A robot car's camera head pans and tilts by two micro servos. This is the right half of the yoke that holds the pan servo and carries the tilt axis. A left half closes against it on the car's centre plane.

From the pan axis and the deck's top:
- Pan servo, upside down: case 23 × 12.2 mm, centred 5.6 mm behind the axis, from height 11 to 33. Ears 32.2 mm long, heights 15.0 to 17.2.
- Fixed socket below: Ø20, up to 7.8.
- Tilt axis: 17 mm ahead, height 39.5.
- Tilt servo's nose: ends 13.0 mm to the right, sweeps 8.1 mm round the tilt axis.
- Its horn stays still in the yoke: hub Ø7 from 13.3 to 17.0 mm right; arm 13.5 mm long to a Ø4 tip, 1.6 mm thick, outer face at 17.0. It can be set in 18° steps.
- Camera cradle, which tilts with the servo's case, 90° up and down. Looking level, its plate is 34 mm wide, 6.3 to 8.7 mm ahead of the tilt axis, from 3.6 mm below it to 26.5 mm above. A tongue 24 mm wide carries on down to 10.6 mm below the axis. The camera board on the plate is 28 mm wide, 9.7 to 10.9 mm ahead of the axis, and reaches 4.3 mm below it.
- Either servo stalls at 0.147 N m.
- 3,000 a year.

I mould it in ABS, drawn sideways, because everything the servos need then opens toward one side or the other.

The lower part is half a box round the pan servo. Its foot is at 8.3, which clears the socket by 0.5 mm. A 2.5 mm wall backs the case, and a slot traps the ears, so the servo needs no screws of its own. Two 2 mm tapping screws pull the halves together. They sit 15.2 mm either side of the servo's middle at height 12.7, beside the case and under the ears, in Ø1.4 pilots.

Above the ears the wall flares out to an arm whose inner face is 13.3 mm from the centre, 0.3 mm off the tilt servo's nose. The arm is 2 mm thick, and 3 mm lower down, where it stays 9 mm away from the tilt axis and so outside the nose's sweep.

A pad on the arm's outside has a recess in the horn's shape, 0.09 mm tight. It takes the tilt torque, about 11 N at the horn's tip. The horn points back and 18° down, along the arm.

The cradle swings round the arm and pad. The pad's round end reaches 5.0 mm from the tilt axis, and the plate passes at 6.3. Looking straight down is the tightest: the camera board's edge is then 4.3 mm behind the axis and the arm's front edge 5.2, so 0.9 mm is left, and the plate's edge clears the pad's underside by 0.4 mm. The tongue passes 0.3 mm inside the arm's thick part.

CAD program (FreeCAD, mm):

```python
"""Yoke right."""

import math
import FreeCAD as App
import Part
from FreeCAD import Vector

DRAFT = 0.6
SLOPE = math.tan(math.radians(DRAFT))
TAPPING_PILOT = 1.5
SERVO_L = 23
SERVO_W = 12.2
SERVO_H = 29
SERVO_DOME = 26
SERVO_MID = 5.6
EAR_L = 32.2
EAR_Z = 15.8
EAR_T = 2.2
SPLINE_TEETH = 20
HORN_HUB_D = 7
HORN_T = 1.6
HORN_WEB = 1
HORN_FACE = SERVO_H + HORN_WEB
ARM_HORN_L, ARM_HORN_TIP, ARM_HORN_DIP, HORN_PRESS = 13.5, 2, 360 / SPLINE_TEETH, 0.09
TILT_AHEAD = 17
TILT_H = 39.5
HORN_SEAT = 3
PAN_SERVO_H = HORN_SEAT + HORN_FACE
YOKE_L, YOKE_HALF_W, YOKE_FOOT, YOKE_TOP, YOKE_FLARE, YOKE_SILL = 36, 8.6, 8.3, 17.4, 22.2, 25
YOKE_SCREW_H, YOKE_SCREW_PITCH = 12.7, 30.4
ARM_X, ARM_T, ARM_END_R, ARM_KNEE, ARM_THROAT = 13.3, 2, 3.8, (-4, 38.5), 33.5
ARM_WINDOW = [(-3.5, YOKE_SILL + 0.5), (7, YOKE_SILL + 0.5), (-3.5, 31)]
ARM_RIB, ARM_RIB_TOP, ARM_RIB_CLEAR = 1, 33, 9  # the arm is thicker where the tilt servo doesn't pass
ARM_OUT = ARM_X + ARM_T
PAD_RIM = 1.5
TILT_SERVO_X = SERVO_DOME / 2
X_DIR = Vector(1, 0, 0)


def row(count, pitch):
    """Places of a row of holes about its middle."""
    return [(k - (count - 1) / 2) * pitch for k in range(count)]


def prism(points, direction):
    """Solid from a closed outline of 3D points."""
    return Part.Face(Part.makePolygon(points + points[:1])).extrude(direction)


def arm_horn_outline(more=0):
    r, tip = HORN_HUB_D / 2 + more, ARM_HORN_TIP + more
    lean = math.acos((r - tip) / ARM_HORN_L)
    touch = lambda x, radius, s: Vector(x + radius * math.cos(lean), s * radius * math.sin(lean), 0)
    a, b = touch(0, r, -1), touch(ARM_HORN_L, tip, -1)
    c, d = touch(ARM_HORN_L, tip, 1), touch(0, r, 1)
    return Part.Wire([
        Part.LineSegment(a, b).toShape(),
        Part.Arc(b, Vector(ARM_HORN_L + tip, 0, 0), c).toShape(),
        Part.LineSegment(c, d).toShape(),
        Part.Arc(d, Vector(-r, 0, 0), a).toShape(),
    ])


YOKE_INSIDE = [(ARM_X, YOKE_FLARE + 2), (SERVO_W / 2, YOKE_TOP + 1.5), (0, YOKE_TOP + 1.2)]  # the flare's inner face, where the mould parts
TILT_AT = (-TILT_AHEAD, TILT_H)


def servo_pocket():
    """Room for the pan servo and its ears in the left yoke half."""
    depth = SERVO_W / 2
    rooms = []
    for length, height, middle in ((SERVO_L + 0.3, 2 * TILT_H, YOKE_TOP), (EAR_L + 0.3, EAR_T + 0.2, PAN_SERVO_H - EAR_Z - EAR_T / 2)):
        sections = []
        for x in (0, depth):
            l, h = length / 2 - x * SLOPE, height / 2 - x * SLOPE
            corners = [Vector(x, SERVO_MID + i * l, middle + j * h) for i, j in ((-1, -1), (1, -1), (1, 1), (-1, 1))]
            sections.append(Part.makePolygon(corners + corners[:1]))
        rooms.append(Part.makeLoft(sections, True, True))
    return rooms[0].fuse(rooms[1])


def yoke_frame():
    """What both halves share, as the left one: servo clamp, flare and arm."""
    front, rear = SERVO_MID - YOKE_L / 2, SERVO_MID + YOKE_L / 2
    lean, heel = ARM_OUT * SLOPE, rear - ARM_OUT + YOKE_HALF_W
    profile = [(0, YOKE_FOOT), (YOKE_HALF_W, YOKE_FOOT + YOKE_HALF_W * SLOPE), (YOKE_HALF_W, YOKE_TOP), (ARM_OUT, YOKE_FLARE), (ARM_OUT, YOKE_INSIDE[0][1]), *YOKE_INSIDE]
    frame = prism([Vector(x, front, z) for x, z in profile], Vector(0, YOKE_L, 0))

    # draft on both ends, and the flare's rear corner
    plan = [(0, front), (ARM_OUT, front + lean), (ARM_OUT, heel), (YOKE_HALF_W, rear - YOKE_HALF_W * SLOPE), (0, rear)]
    frame = frame.common(prism([Vector(x, y, 0) for x, y in plan], Vector(0, 0, TILT_H)))

    outline = [(front + 0.6, YOKE_FLARE + 0.5), (heel - 0.5, YOKE_FLARE + 0.5), (heel - 0.5, YOKE_SILL), ARM_KNEE, (-TILT_AHEAD + 0.6, TILT_H + ARM_END_R - 0.1), (-TILT_AHEAD - 0.6, TILT_H - ARM_END_R + 0.1), (front + 0.6, ARM_THROAT)]
    outline = [Vector(ARM_X, y, z) for y, z in outline]
    arm = prism(outline, X_DIR * ARM_T)
    arm_end = Part.makeCylinder(ARM_END_R, ARM_T, Vector(ARM_X, *TILT_AT), X_DIR)

    rib_x = ARM_X - ARM_RIB
    rib = prism(outline, X_DIR * -ARM_RIB)
    rib = rib.common(Part.makeBox(ARM_RIB, 2 * YOKE_L, ARM_RIB_TOP, Vector(rib_x, -YOKE_L, 0)))
    rib = rib.cut(Part.makeCylinder(ARM_RIB_CLEAR, ARM_RIB, Vector(rib_x, *TILT_AT), X_DIR))

    window = prism([Vector(rib_x, y, z) for y, z in ARM_WINDOW], X_DIR * (ARM_RIB + ARM_T))
    arm = arm.fuse(arm_end).fuse(rib).cut(window)
    return frame.fuse(arm).removeSplitter().cut(servo_pocket())


def yoke_screw_holes(d):
    """Cored holes, d across at the joint face."""
    return [Part.makeCone(d / 2, d / 2 + 0.11, YOKE_HALF_W, Vector(0, SERVO_MID + y, YOKE_SCREW_H), X_DIR) for y in row(2, YOKE_SCREW_PITCH)]


face = HORN_FACE - TILT_SERVO_X
pad_h = face - ARM_X
# local x along the horn, local z along the tilt axis
turn = App.Rotation(Vector(1, 1, 1), 120) * App.Rotation(Vector(0, 0, 1), -ARM_HORN_DIP)
on_axis = lambda x: App.Placement(Vector(x, *TILT_AT), turn).toMatrix()

# pad and recess for the tilt horn
pad_top = arm_horn_outline(PAD_RIM - pad_h * math.tan(math.radians(1.5))).translated(Vector(0, 0, pad_h))
pad = Part.makeLoft([arm_horn_outline(PAD_RIM), pad_top], True, True)
recess = Part.Face(arm_horn_outline(-HORN_PRESS / 2)).extrude(Vector(0, 0, -HORN_T))
hub = Part.makeCylinder((HORN_HUB_D - HORN_PRESS) / 2, pad_h)

yoke = yoke_frame().fuse(pad.transformed(on_axis(ARM_X))).removeSplitter()
yoke = yoke.cut(recess.transformed(on_axis(face)))
yoke = yoke.cut(hub.transformed(on_axis(ARM_X)))
for hole in yoke_screw_holes(TAPPING_PILOT - 0.1):
    yoke = yoke.cut(hole)

result = yoke.removeSplitter().mirror(Vector(0, 0, 0), X_DIR)
Part.show(result)
```
